- Job: shut the back end of a slim, upright rover body, 140 mm high, and hold its side plates at their distance.
- Datum: mid-height, and the outer face of this part.
- Plates: inner faces 36 mm apart, outer corners rounded to 3 mm. One M4 screw comes through each plate 65 mm above and one 65 mm below the middle, 5 mm in from the outer face, and reaches 8 mm in.
- A rail closes the top and another the underside. Each has a skin 1.5 mm thick that needs a ledge up to 3 mm long on this part, starting 10 mm in from the outer face.
- Boards inside begin 23 mm from the outer face.
- The body may be stood on this end: 150 N.
- Outdoor dust and splashes.
- Yearly need: 2, without tooling.

This is a plain closure with four screws, wanted twice a year, so it is milled from acetal in three set-ups. The material shrugs off splashes and needs no coating.

The wall is 10 mm thick, which puts the M4 threads, 5 mm from the outer face, in the middle of the edge. They are 10 mm deep for screws that reach 8 mm. Between them the inside is pocketed to a 3 mm web with 4 mm side walls. The pocket stops 56 mm from the middle, so 14 mm at each end stays solid round the screws.

Stood on a pebble, the web spans 28 mm. A strip as wide as that sees 150 x 28 / 4 / 42 mm³ = 25 MPa, against a yield of about 65 for acetal.

A rebate at each end, 3 mm long and 1.5 mm deep, takes the rail's skin, so the seam is lapped and not a straight gap. The outer edges are rounded to 3 mm to follow the plates' corners.

The part in OpenSCAD (millimetres):

```openscad
// Rear wall.

$fn = 96;
eps = 0.01;

PITCH = [[2, 0.4], [2.5, 0.45], [3, 0.5], [4, 0.7]];
BODY_W = 52;
BODY_H = 140;
BODY_R = 3;
PLATE_T = 8;
FRAME_T = 10;
FRAME_W = BODY_W - 2 * PLATE_T;
ROOM_H = BODY_H - 2 * FRAME_T;
FRAME_Z = (ROOM_H + FRAME_T) / 2;
FRAME_TAP = 10;
POCKET_R = 4;
WEB = 3;
RAIL_WALL = 4;
RAIL_REBATE = [3, 1.5];

module hole(r, depth) {
    translate([0, 0, -depth])
        cylinder(r = r, h = depth + eps);
}

// Blind tapped hole, down from z = 0.
module tapped(d, depth) {
    pitch = lookup(d, PITCH);
    hole(d / 2, depth);
    hole((d - pitch) / 2, depth + 2 * pitch);
}

module wall_holes() {
    for (x = [-FRAME_Z, FRAME_Z], s = [-1, 1])
        translate([x, s * FRAME_W / 2, FRAME_T / 2])
            rotate([-s * 90, 0, 0])
                children();
}

module rounded_rectangle(size, r) {
    offset(r = r)
        square([size[0] - 2 * r, size[1] - 2 * r], center = true);
}

module wall_profile() {
    difference() {
        hull() {
            for (s = [-1, 1])
                translate([s * (BODY_H / 2 - BODY_R), BODY_R])
                    circle(r = BODY_R);
            translate([-BODY_H / 2, BODY_R])
                square([BODY_H, FRAME_T - BODY_R]);
        }
        for (s = [-1, 1])
            translate([s * BODY_H / 2 - RAIL_REBATE[1], FRAME_T - RAIL_REBATE[0]])
                square([2 * RAIL_REBATE[1], RAIL_REBATE[0] + eps]);
    }
}

// Upright along x, outer face on z = 0; a rebate in each end bears a rail.
module end_wall() {
    difference() {
        rotate([90, 0, 0])
            linear_extrude(height = FRAME_W, center = true)
                wall_profile();
        wall_holes()
            tapped(4, FRAME_TAP);
    }
}

difference() {
    end_wall();
    translate([0, 0, WEB])
        linear_extrude(height = FRAME_T)
            rounded_rectangle([ROOM_H - 2 * RAIL_WALL, FRAME_W - 2 * RAIL_WALL], POCKET_R + 2);
}
```
